A satellite receiver with its compass rides on top of a drone's mast, in the open air, and needs a cover that lets radio signals through from above. Heights count from the case's underside: the 30 mm square floor ends at 2.6 mm, the 26.6 mm square board has its top at 5.8 mm, and a ceramic aerial 17.6 mm square rises from its middle to 9.8 mm. Screws of 1.7 mm come up through floor and board, 11.2 mm from both centrelines at all four corners, as far as 9.5 mm, and a 3.4 mm cable leaves at the middle of the rear, centred at 4.6 mm; the yearly number is 200.

Metal or carbon over the aerial would block it, so the cover is PA12, sintered from powder because 200 a year don't justify a mould.

The shell matches the 30 mm floor, with walls and roof 1.4 mm thick. Its top is at 13 mm, which leaves 1.8 mm of air over the ceramic.

The corner bosses have two jobs: they take the screws and press the board down. They are 4.9 mm square, merge with the walls, and stop 9.1 mm from the centrelines, just outside the aerial's 8.8 mm. Each has a 1.4 mm pilot that gives the screw 3.7 mm of thread.

At the rear a slot 3.8 mm wide is open at the bottom. The cable can therefore stay soldered or plugged while the cover drops over it, and the floor then closes the slot from below.

The part in build123d (millimetres):

```python
"""GPS cover."""

from build123d import *

BOARD_T = 1.2
PILOT_17 = 1.4
GPS_W, GPS_H, GPS_WALL, GPS_FLOOR = 30, 13, 1.4, 2.6
GPS_BOARD_Z, GPS_SCREW = 4.6, 11.2
GPS_CABLE_D = 3.4
GPS_CABLE_Z = 4.6


def case_cover(width, wall, z0, z1, board_top, screws):
    """The cover of a small square case, with a boss at each screw that presses the board onto a post of the case's floor."""
    with BuildPart() as cover:
        with BuildSketch(Plane.XY.offset(z0)):
            RectangleRounded(width, width, 2)
        extrude(amount=z1 - z0)
        chamfer(cover.edges().group_by(Axis.Z)[-1], 0.6)
        with BuildSketch(Plane.XY.offset(z0)):
            RectangleRounded(width - 2 * wall, width - 2 * wall, 0.8)
        extrude(amount=z1 - z0 - wall, mode=Mode.SUBTRACT)
        with BuildSketch(Plane.XY.offset(board_top)):
            reach = width / 2 - wall - abs(screws[0][0]) + 0.4
            with Locations(*[(x * (1 + (reach - 2.1) / 2 / abs(x)), y * (1 + (reach - 2.1) / 2 / abs(y))) for x, y in screws]):
                RectangleRounded(reach + 2.1, reach + 2.1, 1.2)
            with Locations(*screws):
                Circle(PILOT_17 / 2, mode=Mode.SUBTRACT)
        extrude(amount=z1 - wall - board_top)
    return cover.part


GPS_SCREWS = [(x, y) for y in (-GPS_SCREW, GPS_SCREW) for x in (-GPS_SCREW, GPS_SCREW)]

shell = case_cover(GPS_W, GPS_WALL, GPS_FLOOR, GPS_H, GPS_BOARD_Z + BOARD_T, GPS_SCREWS)
with BuildPart() as cover:
    add(shell)
    with BuildSketch(Plane.XZ.offset(-GPS_W / 2)):  # the cable leaves at the back
        with Locations((0, GPS_CABLE_Z - 2)):
            SlotCenterToCenter(4, GPS_CABLE_D + 0.4, rotation=90)
    extrude(amount=GPS_WALL, mode=Mode.SUBTRACT)

result = cover.part
```
